In a desktop food printer, a belt moves the bed from front to back. This part holds the belt's motor on the floor, and the bed's home switch. Origin: belt plane (x 0), motor axis (y 0), floor (z 0); mm.
- Motor: NEMA 17, 42.3 square, face at x −18, body to the left, axis at z 24.85. Four M3 on 31; pilot 22.
- Belt pull: 41 N at most, toward −y.
- Floor screws: M4 from below at x −4, y ±14. The top can't be reached with a spanner.
- Switch: 6.4 thick, left of the plane x −18. Two M2, one above the other, 9.5 apart about y −75.5, z 20.1; to be set by 1 either way in y.
- The bed's carriage comes as far as y −84.
- 400 a year.

The belt pulls along y, so the motor's plate stands parallel to it, 17 mm aside, and takes the pull edge on. Steel of 1.9 mm is then enough. The tipping moment is 41 × 24.85 = 1,020 N mm, or 36 N on screws 28 mm apart.

One laser blank with one bend gives plate and foot. The foot turns to the right, under the pulley, because the motor fills the left. It is 22 mm long and has 5.4 mm holes for pressed M4 nuts, so the screws can be driven from below alone.

The switch needs a place 75 mm ahead of the motor's axis. A 20 mm high arm of the same plate reaches there, which avoids a second bracket and its tolerances. It ends at y −81, 3 mm short of the carriage's last position. Two slots with 2 mm of travel let the switch be set. The pilot hole is 22.2 mm, so it centres the motor. The finish is zinc.

CAD program (build123d, mm):

```python
"""Y motor bracket. About the belt's plane and the motor's axis, on the floor."""

from build123d import *

PLATE = 1.9
M2_CLEAR = 2.2
M3_CLEAR = 3.4
CLINCH_M4 = 5.4
CORNER = 3
UNDERSIDE = 6
FLOOR_TOP = UNDERSIDE + PLATE
Y_BELT_TEETH = 350
MOTOR_OFFSET = 18
PILOT_BORE = 22.2
PRESSED, SWITCH_SET = 8.5, 2  # from a home switch's screws to its striker at the stop (it trips at 9.1 and bottoms at 8.3); the Y switch's slots
BED_Y = -12
Y_RANGE = (-2, 152)
CARRIAGE_HALF = 40
Y_BELT_Z, Y_IDLER_Y = 32.75, -70
Y_MOTOR_Y = Y_IDLER_Y + Y_BELT_TEETH - 16
Y_MOUNT_W, Y_MOUNT_FOOT, Y_MOUNT_TOP, Y_MOUNT_SCREWS, Y_MOUNT_ARM = 44, 22, 54, (-4, 28), (183, 18, 38)
Y_SWITCH_AT = (BED_Y + Y_RANGE[1] + CARRIAGE_HALF + PRESSED, 28)
MOTOR_P = 31  # pitch of the four screw holes
SWITCH_PITCH = 9.5  # between the mounting holes
SIDES = (-1, 1)


def grid(dx, dy, x=0, y=0):
    return [(x + i * dx / 2, y + j * dy / 2) for i in SIDES for j in SIDES]


def span(x0, x1, y0, y1, radius=0):
    """A rectangle between its edges."""
    with BuildSketch() as face:
        with Locations(((x0 + x1) / 2, (y0 + y1) / 2)):
            Rectangle(abs(x1 - x0), abs(y1 - y0))
        if radius:
            fillet(face.vertices(), radius)
    return face.sketch


def bent(points, radii, thick, side):
    """The section of a folded sheet: its outside runs through the points, with these outer radii."""
    with BuildSketch() as section:
        with BuildLine():
            FilletPolyline(*points, radius=radii)
            offset(amount=thick, side=side)
        make_face()
    return section.sketch


Y_MOUNT_HOLES = [(Y_MOUNT_SCREWS[0], Y_MOTOR_Y + s * Y_MOUNT_SCREWS[1] / 2) for s in SIDES]

face, axis, (arm_y, arm_low, arm_high) = -MOTOR_OFFSET, Y_BELT_Z - FLOOR_TOP, Y_MOUNT_ARM
with BuildPart() as bracket:
    section = bent([(face, Y_MOUNT_TOP - FLOOR_TOP), (face, 0), (face + Y_MOUNT_FOOT, 0)], 2 * PLATE, PLATE, Side.LEFT)
    extrude(Plane.XZ * section, amount=Y_MOUNT_W / 2, both=True)
    extrude(Plane.YZ.offset(face) * span(arm_y - Y_MOTOR_Y, 0, arm_low - FLOOR_TOP, arm_high - FLOOR_TOP, CORNER), amount=PLATE)  # carries the home switch
    with BuildSketch(Plane.YZ.offset(face)):
        with Locations((0, axis)):
            Circle(PILOT_BORE / 2)
        with Locations(*grid(MOTOR_P, MOTOR_P, 0, axis)):
            Circle(M3_CLEAR / 2)
        with Locations(*[(Y_SWITCH_AT[0] - Y_MOTOR_Y, Y_SWITCH_AT[1] - FLOOR_TOP + s * SWITCH_PITCH / 2) for s in SIDES]):
            SlotCenterToCenter(SWITCH_SET, M2_CLEAR)
    extrude(amount=PLATE, mode=Mode.SUBTRACT)
    with Locations(*[(x, y - Y_MOTOR_Y, PLATE) for x, y in Y_MOUNT_HOLES]):
        Hole(CLINCH_M4 / 2, PLATE)

result = bracket.part
```
